Two loose acetal gears in a micro servo need a fixed axle. Datum: the nylon seat that the lower gear stands on, z up, mm.

The lower gear fills z 0 to 2.1, and its pinion is only 1.15 across at the root. The upper gear rests on it and can offer a blind bore up to 1.3 deep, with 0.1 of end play; its upper end has a bearing of its own. Below the seat the nylon can be bored up to 4 deep. Both gears' bores and the hole in the nylon will be sized to suit the axle.

At stall the upper gear pushes sideways with 3 N at z 2.7, and the lower one with 1.5 N at z 1.45. The lower gear turns at up to 7,340 rpm, greased. Quantity: 300,000 a year.

The lower gear's pinion limits the diameter. At 0.7, with 0.03 of running play, the axle leaves a 0.21 sleeve under those teeth.

Bending at the seat is 3 × 2.7 + 1.5 × 1.45 = 10 N·mm, or 300 MPa in a 0.7 pin. Hardened 420 stainless carries that with ease and gives the acetal a hard, rust-resistant surface to run on.

The pin is 6.5 long. It rises to 3.3, which puts 1.2 in the upper gear and keeps 0.1 clear of the bore's floor. The other 3.2 is pressed into the nylon, 0.02 tight: nearly as much held as stands free, so the soft seat can resist the tilt.

It is cut from drawn wire and its ends are formed in a cold header; then it is hardened, ground centreless and tumbled. Both ends have the same 0.05 chamfer, so it can go in either way up.

The part in CadQuery (millimetres):

```python
"""Gear pin, standing on z = 0: its lower end, 3.2 below the nylon seat."""

import cadquery as cq

PIN_D, PIN_L, PIN_POINT = 0.7, 6.5, 0.05

result = (
    cq.Workplane("XY")
    .circle(PIN_D / 2)
    .extrude(PIN_L)
    .edges("%CIRCLE")
    .chamfer(PIN_POINT)
)
```
